This part sets the preload of the main spring in a ski knee support. It turns on a washer at the bottom of a 31 mm bore and screws the spring's seat upward. Heights are from the washer's top face.

1. Washer: 10 mm bore, 18 mm outside, 0.5 mm thick, on a floor with a 10 mm hole.
2. Spring seat: M14 × 1.5 inside, 11 mm long, kept from turning. Its underside moves from 5.5 to 11.5 mm.
3. A 2.5 mm hex key enters through a window 24 mm wide and 4 mm high, centred at 2.75 mm, 18.3 mm from the axis. Steps of 0.25 mm are wanted.
4. A return spring, 9.2 mm outside and 7.4 mm inside, stands in the part from 4 mm up. It is long and slender, and must not buckle. A 6 mm pull rod guides it from inside, from 82 mm up with the leg straight, and comes down as the knee bends.
5. A tube of 13.2 mm bore comes down round the axis to 53.6 mm, or to 48.6 mm if the rope is set without slack.
6. A rope end 6.93 mm across its corners must pass through.
7. Load 1.9 kN; greased, wet, down to -25 °C. 3,000 a year.

Every surface but the key holes is round, so the barrel is turned in one piece from 7075-T6 and hard-anodised for the thread and the sliding face.

A 28 mm flange, 5.5 mm high, carries six radial holes of 3 mm. A sixth of a turn on a 1.5 mm pitch gives the 0.25 mm step, and the window lets the key swing by about those 60°. A 9.8 mm pilot centres the barrel in washer and floor.

Above the thread, the stem goes on as a sleeve to 56 mm, which guides the return spring in a 9.7 mm bore. From there to the pull rod at most 26 mm of the spring stand free, with the leg straight. The whole spring is then pressed from 234 to 167 mm, so this piece is 26 × 234 / 167 = 36.4 mm long unloaded, or 4.4 times its mean diameter of 8.3 mm. Sleeve and rod keep both its ends in line, and a steel spring held so doesn't buckle below about 5.2 times. At 11.5 mm outside the sleeve slips into the tube that comes down over it. The bore narrows to 7.2 mm at the bottom, which seats the spring and still lets the rope end through.

The weakest ring is the thread's relief, 11.8 mm outside and 9.7 mm inside: 1,900 N / 35 mm² = 54 MPa.

The part in CadQuery (millimetres):

```python
"""Preload barrel."""

import cadquery as cq

PILOT_HOLE = 10
BARREL_D = 28
BARREL_H = 5.5
BARREL_THREAD = 14
BARREL_TOP = 23
BARREL_HOLES = 6
KEY_HOLE_D = 3
KEY_HOLE_L = 6
PILOT_L, RELIEF_D, RELIEF_L, RETURN_SEAT, RETURN_BORE, STEM_BORE = 2.5, 11.8, 2.5, 4, 9.7, 7.2
GUIDE_D, GUIDE_TOP = 11.5, 56  # a sleeve on the barrel's stem keeps the return spring straight up to the pull rod


def half_section(points):
    """A turned outline from (diameter, z) points."""
    return cq.Workplane("XZ").polyline([(d / 2, z) for d, z in points]).close()


def bar(d, low, high, edge=0.3):
    return [(d - 2 * edge, low), (d, low + edge), (d, high - edge), (d - 2 * edge, high)]


BARREL = [*bar(PILOT_HOLE - 0.2, -PILOT_L, 0)[:2], (PILOT_HOLE - 0.2, 0), *bar(BARREL_D, 0, BARREL_H), (RELIEF_D, BARREL_H), (RELIEF_D, BARREL_H + RELIEF_L),
          (BARREL_THREAD, BARREL_H + RELIEF_L), (BARREL_THREAD, BARREL_TOP - 1), (GUIDE_D, BARREL_TOP), *bar(GUIDE_D, 0, GUIDE_TOP, 0.2)[2:]]

barrel = half_section(
    [*BARREL, (RETURN_BORE + 0.6, GUIDE_TOP), (RETURN_BORE, GUIDE_TOP - 0.3), (RETURN_BORE, RETURN_SEAT), (STEM_BORE, RETURN_SEAT), (STEM_BORE, -PILOT_L)]
).revolve(360, (0, 0, 0), (0, 1, 0))

key_hole = cq.Workplane("YZ", origin=(BARREL_D / 2, 0, BARREL_H / 2)).circle(KEY_HOLE_D / 2).extrude(-KEY_HOLE_L)
for i in range(BARREL_HOLES):
    barrel = barrel.cut(key_hole.rotate((0, 0, 0), (0, 0, 1), i * 360 / BARREL_HOLES))

result = barrel
```
